- Four screws raise this plate, which carries a robot's turntable. 300 a year, indoors.
- Datum: turntable axis, x rearward.
- Nuts below (±150.4, ±179.3): body 45, eight M6 on 60. They need 0.5 sideways float and any angle.
- Guide bushes (0, ±215): body 38, flange 62, M6 at x ±25.
- Slewing ring on top, 230 to 288: eight M8 on 258 from 22.5°; 8 mm dowels (±129, 0), spacing ±1.
- Gearmotor below (−210, 0): pilot 50, M6 at (±17, ±29.4) from there; its pinion turns 3 above the plate.
- M4, top: four on 210; (−215, ±75), (±95, ±200), (178, ±125).
- M4, underside: (59, −204), (79, −204), (−63.2, 183), (−63.2, 197).
- M5, top: (−233.9, −135.1), (−238, −123.9). Cable passes (−260.2, −62.8).
- Clear: sight 190 across the middle; gearbox beyond x 184, |y| < 50.
- Worst nut: 3.7 kN under the payload. If the drive runs the lift onto a stop, the four nuts push or pull with up to 17 kN in all, and the two guide bushes hold against it.

The plate spreads a ring's load to four nuts further out. Milled 6061-T6, 20 thick, does it. From nut to ring edge is 90 mm, and 3,700 × 90 over a section 120 × 20 is 42 MPa. A run onto a stop is worse: 4,250 N a nut, 150 mm to the side of the guide bush, over the 112 × 20 that the bush's bore leaves, is 85 MPa. The alloy yields at 240, so it holds. The thickness also gives the ring's M8 screws a full thread.

The nut bores are 46, for the float. Round each, four curved slots, 7 wide, span one step of the nut's eight holes, so a nut can be bolted at any angle.

One ring dowel gets a reamed hole, on the pinion's side, where the mesh needs it. The other gets a slot, 8.04 × 10, that points at the first and takes up the spacing.

The motor's screws are sunk 6.5, because the pinion turns just above them. A 196 hole keeps the sight free. The outline follows its neighbours: a round nose over the motor, ears round the bushes, and a notch to x 178 beside the gearbox.

CAD program (CadQuery, mm):

```python
"""Lift plate."""

import math
import cadquery as cq

PITCH = {3: 0.5, 4: 0.7, 5: 0.8, 6: 1.0, 8: 1.25}
TAP_DRILL = {3: 2.5, 4: 3.3, 5: 4.2, 6: 5.0, 8: 6.8}
CLEAR = {3: 3.4, 4: 4.5, 5: 5.5, 6: 6.6, 8: 9}
SINK = {6: 11, 8: 15}
PLAY = 0.04
LEAD_IN = 0.5
SMALL = (80, 70, 50, 60, 210, 12)
SMALL_PCD = 68
MODULE = 3
GEAR_TEETH = 30
IDLER_TEETH = 126
PINION_TEETH = 20
RING_TEETH = 120
LIFT_R, SCREW_ANGLES = MODULE * (GEAR_TEETH + IDLER_TEETH) / 2, (50, 130, 230, 310)
POST_Y = 215
NUT, GUIDE = (45, 72, 12, 60, 4, 56), (38, 62, 10, 50, 6, 68)  # body, flange, its thickness, screw circle, length above and below it
NUT_FLOAT, NUT_SLOT, NUT_STEPS = 1, 7, 8  # a nut floats in its bore, and turns in slots by one step of its holes
PLATE_T, PLATE_R, PLATE_X, PLATE_Y, PLATE_HOLE = 20, 281, 192, 217, 196
PLATE_NOTCH = [(178, 90), (PLATE_X, 120)]  # passes the lift's gearbox
PLATE_SINK = 6.5
COVER_PILLARS = [(x, s * y) for x, y in ((-215, 75), (-95, 200), (95, 200), (178, 125)) for s in (-1, 1)]
LOOP_R = 90
LOOP_Y = 190
CLIP_D = 13
CLIP_WALL = 2.3
CLIP_FEET = [(18, -7), (18, 7)]
TURN_R = MODULE * (PINION_TEETH + RING_TEETH) / 2
INNER_PCD = 258
DOWEL_D = 8
DOWEL_L = 20
SLEW_DOWELS = (0, 180)
DOWEL_SLOT, DOWEL_SLIDE = DOWEL_D + PLAY, 2  # a dowel's slot: its width, and the room along it
ZERO_R, ZERO_ANGLE, ZERO_SCREWS = 266, 200, (-47, -35)
LIMIT_X = 69
LIMIT_SCREWS = (-10, 10)
VANE_Y = -PLATE_Y - 3
VANE_SCREW_IN = 16
WINDOW_PCD = 210


def polar(r, angle):
    return r * math.cos(math.radians(angle)), r * math.sin(math.radians(angle))


def circle_of(count, pcd, start=0.0):
    return [polar(pcd / 2, start + 360 * k / count) for k in range(count)]


def around(centres, places):
    return [(x + u, y + v) for x, y in centres for u, v in places]


def tap(part, places, d, depth):
    """Blind threads, drilled two pitches deeper."""
    return (
        part.pushPoints(places).hole(d, depth)
        .pushPoints(places).hole(TAP_DRILL[d], depth + 2 * PITCH[d])
    )


def rims(part, diameters):
    """The mouths of the bores of those diameters."""
    return part.edges("%CIRCLE").filter(lambda e: e.IsClosed() and round(2 * e.radius(), 2) in diameters)


def dowel_mouths(part, places):
    return part.edges(">Z").filter(
        lambda e: any(math.hypot(e.Center().x - x, e.Center().y - y) < DOWEL_D for x, y in places)
    )


SIDES = (-1, 1)  # left, right
SCREWS, POSTS = [polar(LIFT_R, angle) for angle in SCREW_ANGLES], [(0, s * POST_Y) for s in SIDES]
SMALL_HOLES = circle_of(6, SMALL_PCD, 30)
TURN_HOLES = [p for p in SMALL_HOLES if abs(p[0]) > abs(p[1])]
TURN_FEET = [(v - TURN_R, u) for u, v in TURN_HOLES]
GUIDE_HOLES = circle_of(2, GUIDE[3])
INNER_HOLES = circle_of(8, INNER_PCD, 22.5)
SLEW_PINS, WINDOW_HOLES = [polar(INNER_PCD / 2, angle) for angle in SLEW_DOWELS], circle_of(4, WINDOW_PCD)
VANE_FEET = [(LIMIT_X + u, VANE_Y + VANE_SCREW_IN) for u in LIMIT_SCREWS]
CLIP_X = LOOP_R - CLIP_D / 2 - CLIP_WALL
LIFT_CLIP_FEET = [(u - CLIP_X, LOOP_Y - v) for u, v in CLIP_FEET]  # under the lift plate
ZERO = polar(ZERO_R, ZERO_ANGLE)
ZERO_FEET = around([ZERO], [polar(u, ZERO_ANGLE - 90) for u in ZERO_SCREWS])
ZERO_CABLE = around([ZERO], [polar(30, ZERO_ANGLE - 90)])[0]


def nut_slots():
    """In these each nut is turned on its screw until it bears, so that all four share the load."""
    r, w, turn = NUT[3] / 2, NUT_SLOT / 2, 180 / NUT_STEPS
    (x, y), (u, v) = polar(r, turn), polar(w, turn + 90)
    slot = (
        cq.Workplane("XY")
        .moveTo(*polar(r - w, -turn))
        .threePointArc((r - w, 0), polar(r - w, turn))
        .threePointArc((x + u, y + v), polar(r + w, turn))
        .threePointArc((r + w, 0), polar(r + w, -turn))
        .threePointArc((x + u, -y - v), polar(r - w, -turn))
        .close()
        .extrude(PLATE_T)
        .val()
    )
    places = [cq.Location((sx, sy, 0), (0, 0, 1), 45 + 90 * k) for sx, sy in SCREWS for k in range(4)]
    return cq.Workplane("XY").pushPoints(places).eachpoint(lambda place: slot.moved(place))


ear, nose, motor = POST_Y + GUIDE[1] / 2 + 2, polar(PLATE_R, 147), [(-TURN_R, 0)]
left = [*PLATE_NOTCH, (PLATE_X, PLATE_Y), (45, PLATE_Y), (28, ear), (-28, ear), (-45, PLATE_Y), (-PLATE_X, PLATE_Y), nose]
border = (
    cq.Workplane("XY")
    .polyline([(x, -y) for x, y in reversed(left)] + left)
    .threePointArc((-PLATE_R, 0), (nose[0], -nose[1]))
    .close()
)
outline = cq.Sketch().face(border.val()).vertices().fillet(16)

top = cq.Workplane("XY", origin=(0, 0, PLATE_T))
under = cq.Workplane(cq.Plane((0, 0, 0), (1, 0, 0), (0, 0, -1)))

plate = (
    cq.Workplane("XY")
    .placeSketch(outline)
    .extrude(PLATE_T)
    .copyWorkplane(top)
    .pushPoints([(0, 0)]).hole(PLATE_HOLE)
    .pushPoints(SCREWS).hole(NUT[0] + NUT_FLOAT)
    .cut(nut_slots())
    .pushPoints(POSTS).hole(GUIDE[0])
    .pushPoints(motor).hole(SMALL[2])
)
plate = rims(plate.faces("<Z"), (NUT[0] + NUT_FLOAT, GUIDE[0], SMALL[2])).chamfer(LEAD_IN)
plate = (
    plate.copyWorkplane(top)
    .pushPoints(around(POSTS, GUIDE_HOLES)).hole(CLEAR[6])
    .pushPoints(TURN_FEET).cboreHole(CLEAR[6], SINK[6], PLATE_SINK)
    .pushPoints(INNER_HOLES).hole(8)
    .pushPoints(SLEW_PINS[1:]).hole(DOWEL_D, DOWEL_L / 2)  # on the pinion's side
    # one dowel stands in the reamed hole, and the other in this slot, which points at the hole
    .pushPoints(SLEW_PINS[:1]).slot2D(DOWEL_SLIDE + DOWEL_SLOT, DOWEL_SLOT).cutBlind(-DOWEL_L / 2)
)
plate = dowel_mouths(plate, SLEW_PINS).chamfer(LEAD_IN)
plate = tap(plate.copyWorkplane(top), ZERO_FEET, 5, 14)
plate = tap(plate, [*WINDOW_HOLES, *COVER_PILLARS], 4, 10)
plate = plate.pushPoints([ZERO_CABLE]).hole(12)
plate = rims(plate, (12,)).chamfer(1)
plate = tap(plate.copyWorkplane(under), [(x, -y) for x, y in VANE_FEET + LIFT_CLIP_FEET], 4, 10)

result = plate
```
